A glass-fibre rod, 26 mm in diameter and 177 mm long, forms the core of an outdoor insulator that must be 203 mm high over its two metal ends. Design that metal end, the same for top and bottom. Its flat face bolts either to a base with two M10 hexagon bolts (16 mm across flats) or to a copper plate with two M8 screws; both pairs lie on a 57.2 mm circle, at right angles to each other. The worst load is 500 N sideways, 225 mm from the face. Silicone rubber will be moulded over the rod and must seal on to the fitting. The need is 12,000 a year.

Rod and overall height leave 13 mm at each end, so the flange is 13 mm thick and solid beneath the rod, which closes the rod's end. A 76 mm flange just covers the corners of the M10 heads: 28.6 + 9.2 = 37.8 mm.

The socket is 36 mm outside, which leaves 1.4 mm beside those heads, and its crimped length, less the lead-in at the mouth, grips 26.2 mm of rod. About the middle of that the load gives 500 × 194.9 = 97 N m, so the peak pressure on the rod is roughly 6 × 97,000 / (26 × 26.2²) = 33 MPa.

Investment casting in steel gives flange and socket in one piece with little to machine: the seat is faced, the bore cut and the holes drilled. Galvanising follows, then an eight-sided crimp to 35 mm across flats. The program draws the fitting crimped, with its bore closed on the rod; until then the bore must measure 26.2 to 26.3 mm inside the zinc, or the rod will not enter. The crimp starts 17 mm from the face, clear of the flange. A 0.8 mm lead-in starts the rod, and the outside of the socket gives the silicone a surface to seal on.

The part in FreeCAD (millimetres):

```python
"""End fitting. One pair of holes takes the plate screws, the other the base bolts."""

import math

import FreeCAD as App
import Part
from FreeCAD import Vector

M8_FLANGE_FIT = 8.4
M10_FIT = 10.5
FLANGE_D, FLANGE_T, BOLT_CIRCLE = 76, 13, 57.2  # 2 1/4 inch insulator bolt circle
SOCKET_D, SOCKET_H, SOCKET_R = 36, 44, 1.2
CRIMP_AF, CRIMP_FROM, CRIMP_DIES = 35, 17, 8
ROD_D, ROD_SEAT, ROD_LEAD = 26, 13, 0.8  # two such insulators, pulled apart with 500 N each, spread by 2.8


def rims(shape, d, z):
    """The circular edges of diameter d at height z."""
    return [e for e in shape.Edges if isinstance(e.Curve, Part.Circle)
            and abs(e.Curve.Radius - d / 2) < 1e-4 and abs(e.Curve.Center.z - z) < 1e-4]


FLANGE_HOLES = {(side * BOLT_CIRCLE / 2, 0): M8_FLANGE_FIT for side in (-1, 1)} | {(0, side * BOLT_CIRCLE / 2): M10_FIT for side in (-1, 1)}
bore = ROD_D
crimped = True
drilled = True

flange = Part.makeCylinder(FLANGE_D / 2, FLANGE_T)
socket = Part.makeCylinder(SOCKET_D / 2, SOCKET_H)
fitting = flange.fuse(socket).removeSplitter()
fitting = fitting.makeFillet(1, rims(fitting, FLANGE_D, FLANGE_T))
fitting = fitting.makeFillet(SOCKET_R, rims(fitting, SOCKET_D, FLANGE_T))

fitting = fitting.cut(Part.makeCylinder(bore / 2, SOCKET_H - ROD_SEAT, Vector(0, 0, ROD_SEAT)))
fitting = fitting.cut(Part.makeCone(bore / 2, bore / 2 + ROD_LEAD, ROD_LEAD, Vector(0, 0, SOCKET_H - ROD_LEAD)))

if drilled:
    for (x, y), d in FLANGE_HOLES.items():
        fitting = fitting.cut(Part.makeCylinder(d / 2, FLANGE_T + 2, Vector(x, y, -1)))

if crimped:  # the flats that the dies leave
    corner_r = CRIMP_AF / 2 / math.cos(math.pi / CRIMP_DIES)
    angles = [2 * math.pi * i / CRIMP_DIES for i in range(CRIMP_DIES)]
    corners = [Vector(corner_r * math.cos(a), corner_r * math.sin(a), CRIMP_FROM) for a in angles]
    core = Part.Face(Part.makePolygon(corners + corners[:1])).extrude(Vector(0, 0, SOCKET_H))
    dies = Part.makeCylinder(SOCKET_D, SOCKET_H, Vector(0, 0, CRIMP_FROM)).cut(core)
    fitting = fitting.cut(dies)

result = fitting
Part.show(result)
```
